- Gives one small optical filter a body that laboratory staff can slide in and out of a wheel with their fingers.
- Filter: a disc 8 diameter, 3 thick. Keep 5.5 clear for light.
- Datum: the filter's centre, on the slot's floor; x points to the wheel's rim; mm.
- Slot: 11 wide, 4 deep, with a round inner end of radius 5.5 about the datum. It opens at the rim, at x 3.5.
- Above the slot lies a spring finger, 0.3 thick, its underside at z 4. It has a round eye of 8 over the filter's centre, in a ring 10.5 across that ends at x 5.25, and must click and hold.
- A lamp tube ends at z 7. A fixed deck passes at x 8.5.
- Eight per instrument: 12,000 a year.

Twelve thousand small identical pieces with a snap feature justify a mould, and ABS is firm enough for a clip that is rarely moved.

The plan follows the slot, 10.8 wide for 0.2 of play. At 4.2 thick the body stands 0.2 above the slot, so the finger always presses it down. A conical nose, 8 at its foot and 1 high, rises into the finger's eye; its slope lifts the finger on the way in and out.

The filter sits in a pocket from the back, 8.2 across at its mouth and 3.2 deep. It narrows to 8.1, which leaves 0.05 to 0.1 all round for silicone. A 5.5 hole passes the light.

The outer end reaches x 7, so 3.5 mm sticks out of the rim and still clears the deck by 1.3 as its corners pass. A ridge 1 high gives a fingernail its hold, 1.8 below the lamp tube.

The part in CadQuery (millimetres):

```python
"""Filter holder. A filter or a blank is bedded in it with silicone."""

import cadquery as cq

DRAFT = 1
FILTER_D = 8
FILTER_T = 3
FILTER_PLAY = 0.2
FILTER_CLEAR = 5.5
SLOT_W = 11
HOLDER_T = 4.2
HOLDER_END = 7
NOSE_D = 8
NOSE_H = 1
CORNER_R = 2.5

r = (SLOT_W - FILTER_PLAY) / 2
holder = (
    cq.Workplane("XY")
    .moveTo(0, -r)
    .lineTo(HOLDER_END - CORNER_R, -r)
    .tangentArcPoint((HOLDER_END, -r + CORNER_R), relative=False)
    .lineTo(HOLDER_END, r - CORNER_R)
    .tangentArcPoint((HOLDER_END - CORNER_R, r), relative=False)
    .lineTo(0, r)
    .threePointArc((-r, 0), (0, -r))
    .close()
    .extrude(HOLDER_T, taper=DRAFT)
    .faces(">Z")
    .edges()
    .chamfer(0.6)
)

grip = (
    cq.Workplane("XY", origin=(HOLDER_END - 0.75, 0, HOLDER_T - 1))
    .rect(1.3, 5.6)
    .extrude(2, taper=DRAFT)
)
nose = cq.Workplane(
    obj=cq.Solid.makeCone(NOSE_D / 2, NOSE_D / 2 - NOSE_H, NOSE_H, pnt=cq.Vector(0, 0, HOLDER_T))
)
opening = cq.Workplane("XY").circle(FILTER_CLEAR / 2).extrude(HOLDER_T + NOSE_H)
pocket = cq.Workplane(
    obj=cq.Solid.makeCone(
        (FILTER_D + FILTER_PLAY) / 2, (FILTER_D + FILTER_PLAY / 2) / 2, FILTER_T + FILTER_PLAY
    )
)

result = holder.union(grip).union(nose).cut(opening).cut(pocket)
```
